This shaft carries an 8 m tidal rotor and drives a gearbox at 25 rpm. Distances count from the rotor's mounting face, where a plate with a 160 mm pilot bore is held by 20 M24 screws on a 298 mm circle; 14 torque pins of 25 mm and one 20 mm dowel share 15 places on a 216 mm circle. Behind it come a seal liner of 240 mm bore (50 to 180 mm), taper roller bearings of 220 mm bore (190 to 266) and 200 mm bore (470 to 540), an M190 x 3 lock nut, a 185 mm oil seal (581 to 596), an earthing ring on the same land (612 to 622), and a gear coupling with 42 internal teeth of module 4 (710 to 860). It bears 130 kN of thrust and 54 kN m, with peaks of 160 kN m, in oil from the sea's seal to the oil seal, and in air behind that. Two are needed a year.

Peak torque meets the smallest section at a 157 mm waist ahead of the teeth: 16 × 160 kN m / (π × 157³) = 211 MPa in shear. Structural steel of this thickness would yield in shear at about 160 MPa, so the shaft is heat-treated 42CrMo4.

Seat diameters fall steadily from the 348 mm flange to the 176 mm teeth, so every bearing and seal slides on from the gearbox's end. All seats are turned in one chucking and then ground, which keeps them true to each other. The oil seal's land is hardened against its lip.

The teeth are hobbed, and the waist gives the hob room to run out. Their 0.2 mm backlash lets the coupling float.

The flange is 50 mm thick, with M24 threads right through. The pin holes are reamed together with the rotor's plate, so all fourteen share the torque.

CAD program (CadQuery, mm):

```python
"""Main shaft, along z toward the gearbox. The rotor's mounting face, from which the brief counts, lies at z = -1060."""

import math
import cadquery as cq

LEAD_IN, CENTRE_DEPTH = 1, 7
FRONT_BEARING, REAR_BEARING = (220, 340, 76), (200, 310, 70)  # ISO 355: 32044 X and 32040 X
FRONT_BEARING_Z, REAR_BEARING_Z = -870, -520  # outer faces of the cones
SEAL_SEAT = 240
OIL_SEAL = (185, 215, 15)
SHAFT_FLANGE, SHAFT_FLANGE_T, SHAFT_PCD, SHAFT_BOLTS, SHAFT_SPIGOT, SHAFT_SPIGOT_L = 348, 50, 298, 20, 160, 15
NUT_THREAD = 190
SPLINE_MODULE, SPLINE_TEETH, SPLINE_FROM, SHAFT_END, BACKLASH = 4, 42, -350, -200, 0.2  # a gear coupling: the planet carrier floats on it
NUT_END, LAND_END, WAIST_D, WAIST_Z = -485, -425, 157, (-405, -366)  # the hob runs out in the waist
DOWEL_D = 20
DOWEL_L = 40
ROTOR_Z = -1020
SHAFT_FACE = ROTOR_Z - 40
SHEAR_D = 25
SHEAR_IN = 35
SHEAR_PCD = 216
SHEAR_PLACES = 15
SHEAR_HOLE = SHEAR_D - 0.03  # the pins are chilled and pressed in


def sin(degrees):
    return math.sin(math.radians(degrees))


def cos(degrees):
    return math.cos(math.radians(degrees))


def tan(degrees):
    return math.tan(math.radians(degrees))


def ring(count, pcd, start=None):
    """Points on a pitch circle; they straddle the x axis unless a start angle is given."""
    start = 180 / count if start is None else start
    return [(pcd / 2 * cos(start + 360 * k / count), pcd / 2 * sin(start + 360 * k / count)) for k in range(count)]


def bores(points, d, z0, z1):
    return cq.Workplane("XY", origin=(0, 0, z0)).pushPoints(points).circle(d / 2).extrude(z1 - z0)


def half_section(profile):
    """The section of a turned piece, from (diameter, z) corners."""
    return cq.Workplane("XZ").polyline([(d / 2, z) for d, z in profile]).close()


def centre_hole(z, way):
    return [(0, z + way * CENTRE_DEPTH), (2 * CENTRE_DEPTH * tan(30), z)]


FRONT_SEAT, REAR_SEAT = FRONT_BEARING_Z + FRONT_BEARING[2], REAR_BEARING_Z - REAR_BEARING[2]
SPIGOT_PLAY = 0.1
CONE_FIT = 0.03
DOWEL_DEPTH = DOWEL_L / 2 + 2
HUB_DOWEL, SHEAR_PINS, SHEAR_DEPTH = ring(SHEAR_PLACES, SHEAR_PCD, 0)[:1], ring(SHEAR_PLACES, SHEAR_PCD, 0)[1:], SHEAR_IN + 2
RELIEF_D, RELIEF_Z = NUT_THREAD - 6, (REAR_BEARING_Z - 10, REAR_BEARING_Z - 2)
SPLINE_D, SHAFT_BACK = SPLINE_MODULE * (SPLINE_TEETH + 2), SHAFT_FACE + SHAFT_FLANGE_T
SHAFT_STEPS = [  # behind the flange: diameter, where it ends, and the lead-in there, across and along. The oil seal's is that of ISO 6194-1
    (SEAL_SEAT + CONE_FIT, FRONT_BEARING_Z, 2, 1), (FRONT_BEARING[0] + CONE_FIT, FRONT_SEAT + 4, 2, 1), (FRONT_BEARING[0] - 8, REAR_SEAT - 6, 2, 1),
    (REAR_BEARING[0] + CONE_FIT, RELIEF_Z[0], 2, 1), (NUT_THREAD, NUT_END, 2, 1), (OIL_SEAL[0], LAND_END, OIL_SEAL[0] - SPLINE_D, 10), (SPLINE_D, SHAFT_END, 4, 2)]
WAIST = [(SPLINE_D, SPLINE_FROM), (WAIST_D, WAIST_Z[1]), (WAIST_D, WAIST_Z[0]), (SPLINE_D, LAND_END)]


def shaft_outline():
    """From the hub's end and from the gearbox's, each as far as the flange's rim."""
    c, spigot, z = 2 * LEAD_IN, SHAFT_SPIGOT - SPIGOT_PLAY, SHAFT_BACK
    back = [(SHAFT_FLANGE, z)]
    for d, end, across_by, along_by in SHAFT_STEPS:
        back += [(d, z)] * ((d, z) != back[-1]) + [(d, end - along_by), (d - across_by, end)]
        z = end
    return [(spigot - c, SHAFT_FACE - SHAFT_SPIGOT_L), (spigot, SHAFT_FACE - SHAFT_SPIGOT_L + LEAD_IN), (spigot, SHAFT_FACE), (SHAFT_FLANGE, SHAFT_FACE)], back[::-1]


def spline(thinner):
    """The section of the 20 degree involute teeth, one of them on +x."""
    pitch_r = SPLINE_MODULE * SPLINE_TEETH / 2
    involute = lambda r: math.sqrt((r / pitch_r / cos(20)) ** 2 - 1) - math.acos(pitch_r * cos(20) / r)
    half = lambda r: math.degrees((math.pi * SPLINE_MODULE / 2 - thinner) / (2 * pitch_r) + involute(pitch_r) - involute(r))
    radii = (pitch_r - 1.25 * SPLINE_MODULE, pitch_r - SPLINE_MODULE / 2, SPLINE_D / 2)
    flanks = [[(r * cos(360 * k / SPLINE_TEETH + way * half(r)), r * sin(360 * k / SPLINE_TEETH + way * half(r))) for r in radii[::-way]]
              for k in range(SPLINE_TEETH) for way in (-1, 1)]
    section = cq.Workplane("XY", origin=(0, 0, WAIST_Z[1])).moveTo(*flanks[0][0]).threePointArc(*flanks[0][1:])
    for start, middle, end in flanks[1:]:
        section = section.lineTo(*start).threePointArc(middle, end)
    return section.close()


front, back = shaft_outline()
part = half_section([(0, front[0][1]), *front, *back[::-1], *centre_hole(SHAFT_END, -1)[::-1]]).revolve(360, (0, 0, 0), (0, 1, 0))
relief = half_section([(d, RELIEF_Z[k]) for d, k in ((RELIEF_D, 0), (NUT_THREAD + 2, 0), (NUT_THREAD + 2, 1), (RELIEF_D, 1))])
part = part.cut(relief.revolve(360, (0, 0, 0), (0, 1, 0)))
waist = half_section([*WAIST, (SPLINE_D + 2, LAND_END), (SPLINE_D + 2, SPLINE_FROM)])
part = part.cut(waist.revolve(360, (0, 0, 0), (0, 1, 0)))

spline_length = SHAFT_END - WAIST_Z[1]
gaps = (
    cq.Workplane("XY", origin=(0, 0, WAIST_Z[1]))
    .circle(SPLINE_D / 2 + 2)
    .extrude(spline_length)
    .cut(spline(BACKLASH / 2).extrude(spline_length))
)
part = part.cut(gaps)

result = (
    part.cut(bores(ring(SHAFT_BOLTS, SHAFT_PCD), 24, SHAFT_FACE, SHAFT_BACK))
    .cut(bores(HUB_DOWEL, DOWEL_D, SHAFT_FACE, SHAFT_FACE + DOWEL_DEPTH))
    .cut(bores(SHEAR_PINS, SHEAR_HOLE, SHAFT_FACE, SHAFT_FACE + SHEAR_DEPTH))
)
```
